The small worm in each drive of a prosthetic hand pushes toward its gearmotor. Something must take that push and guide the worm's neck at that end.

- Neck: hardened steel, Ø3.47 mm, 240 turns a minute.
- Chamber: bore Ø6.5 mm, open toward the motor.
- A PTFE-faced ring, Ø3.5 by Ø5.5 mm, turns with the worm and slides on this part.
- From that ring to the gearmotor's nose there are 1.53 mm with the worm pushed fully away, give or take 0.25 mm from drive to drive.
- Shims from 0.05 to 0.55 mm, in steps of 0.05, are at hand to leave about 0.06 mm of end play.
- Thrust: 720 N standing still, 240 N while turning. Greased.

Each hand has six drives, which makes 720 pieces a year.

One ring can do both jobs: its face takes the thrust and its bore guides the neck. Phosphor bronze suits the hardened neck, and it carries the 720 N on about 13 mm² of face, or 55 MPa.

The thickness follows from the shims. With the middle one, 0.3 mm, and 0.06 mm of play, 1.17 mm are left for the washer, and the shims then cover 0.25 mm each way.

The bore of 3.5 mm leaves the neck 0.03 mm. The outside of 6.49 mm slides into the chamber with 0.01 mm, close enough to hold the neck central, yet loose enough to come out when a motor is changed. A 0.3 mm chamfer on the worm's side leads it in and still leaves a face wider than the sliding ring. It is turned, reamed, parted off and ground to thickness.

CAD program (FreeCAD, mm):

```python
"""Thrust washer. Carries the worm's neck; the thrust liner turns with the worm and slides on its face. The shim behind it sets the end play."""

import FreeCAD as App
import Part
from FreeCAD import Vector

WORM_L = 6
WORM_NECK_D = 3.5
END_PLAY = 0.06
MOTOR_FACE = 7.5
NOSE_D = 7
NOSE_PITCH = 0.5
NOSE_L = 2.5
CHAMBER_D = NOSE_D - NOSE_PITCH
THRUST_LINER_T = 0.5
SHIM_T = 0.3
WASHER_SEAT = MOTOR_FACE - NOSE_L - SHIM_T
WASHER_D, WASHER_L = CHAMBER_D - 0.01, WASHER_SEAT - (WORM_L + END_PLAY) / 2 - THRUST_LINER_T
LEAD_IN = 0.3

rim = WASHER_D - 2 * LEAD_IN
bottom = Vector(0, 0, -WASHER_L)

washer = Part.makeCylinder(WASHER_D / 2, WASHER_L - LEAD_IN, Vector(0, 0, LEAD_IN - WASHER_L))
washer = washer.fuse(Part.makeCone(rim / 2, WASHER_D / 2, LEAD_IN, bottom))
washer = washer.cut(Part.makeCylinder(WORM_NECK_D / 2, WASHER_L, bottom))
washer = washer.cut(Part.makeCone(WORM_NECK_D / 2 + 0.1, WORM_NECK_D / 2, 0.1, bottom))

result = washer
Part.show(result)
```
